Two air cylinders, each 21 mm deep, have to lie between a robot's tool face and the gripper's main plate. This part holds the plate at exactly that distance and keeps it centred.

Tool face (datum): 63 mm across, with a recess of 31.5 mm, 6.2 mm deep. Four M6 threads, 8 mm deep, lie on a 50 mm circle at 45°, and a 6 mm pin hole, 6.2 mm deep, is 25 mm above the centre.

Plate: 7.94 mm thick, with a 31.5 mm bore and the same hole pattern right through.

The cylinders' inner ends stand 34 mm from the axis. Up to 62 N m of twist passes through, and the gripper with its pan weighs 6 kg. The kitchen is wet. We build 500 a year, and every gram saved here can go into the pan.

Centring on both sides from one axis makes this a turned part, in 6061 bar, anodised. The body is 21 mm long and 63 mm across, the full width of the tool face, and leaves 2.5 mm to the cylinders.

A 31.46 mm spigot, 5 mm long, stands on each end: one in the tool's recess, one in the plate's bore. A 20 mm bore through the middle saves 26 g and touches none of the seats.

M6 × 35 screws run through plate and spacer and reach 6 mm into the tool face. Their friction holds the twist: 4 × 6.3 kN × 0.15 × 25 mm = 95 N m against 62. One 6 mm pin, 32 mm long, is pressed through the body and stands out at both ends, so tool face, spacer and plate can only go together at one angle.

The part in build123d (millimetres):

```python
"""Gripper spacer."""

import math
from types import SimpleNamespace as Sizes
from build123d import *

PLAY = 0.04
PIN_PRESS = 0.02
CLEAR = {3: 3.4, 4: 4.5, 5: 5.5, 6: 6.6, 8: 9}
FACE_D = 63
FACE_R = 25
FACE_SCREW = 6
RECESS_D = 31.5
TOOL_PIN = 6
CYLINDER = Sizes(length=103, w=54, t=21, bore=16, rod=8, rods=24, stroke=50, gap=2, plate=8, screws=34, start=34, ports=(22, 62))
SPACER_BORE = 20
SPIGOT_H = 5
UP = (Align.CENTER, Align.CENTER, Align.MIN)


def broken(profile):
    """The corners (r, z) of a profile; a third number chamfers that corner."""
    corners = []
    for before, here, after in zip(profile[-1:] + profile[:-1], profile, profile[1:] + profile[:1]):
        if len(here) == 2:
            corners.append(here)
            continue
        for other in (before, after):
            step = here[2] / math.dist(here[:2], other[:2])
            corners.append((here[0] + (other[0] - here[0]) * step, here[1] + (other[1] - here[1]) * step))
    return corners


def section(profile):
    """The half section of a round piece, to be revolved about z."""
    with BuildSketch(Plane.XZ) as sketch:
        with BuildLine():
            Polyline(*broken(profile), close=True)
        make_face()
    return sketch.sketch


def circle_of(count, r, z, facing=1, start=None):
    """Places on a bolt circle. The z of a place points out of its hole, the way a screw's head does."""
    start = 180 / count if start is None else start
    return [Rot(0, 0, start + 360 * n / count) * Pos(r, 0, z) * Rot(90 - 90 * facing, 0, 0) for n in range(count)]


def drill(places, d, depth):
    with Locations(*[place * Pos(0, 0, -depth) for place in places]):
        Cylinder(d / 2, depth + 0.05, align=UP, mode=Mode.SUBTRACT)


def face_holes(z):
    return circle_of(4, FACE_R, z)


def pin_hole(z):
    return Pos(0, FACE_R, z)


def spacer_profile():
    spigot, top = (RECESS_D - PLAY) / 2, CYLINDER.t
    return [(SPACER_BORE / 2, -SPIGOT_H, 0.5), (spigot, -SPIGOT_H, 0.5), (spigot, 0), (FACE_D / 2, 0, 0.5), (FACE_D / 2, top, 0.5), (spigot, top),
            (spigot, top + SPIGOT_H, 0.5), (SPACER_BORE / 2, top + SPIGOT_H, 0.5)]


with BuildPart() as spacer:
    revolve(section(spacer_profile()), Axis.Z)
    drill(face_holes(CYLINDER.t), CLEAR[FACE_SCREW], CYLINDER.t)
    drill([pin_hole(CYLINDER.t)], TOOL_PIN - PIN_PRESS, CYLINDER.t)

result = spacer.part
```
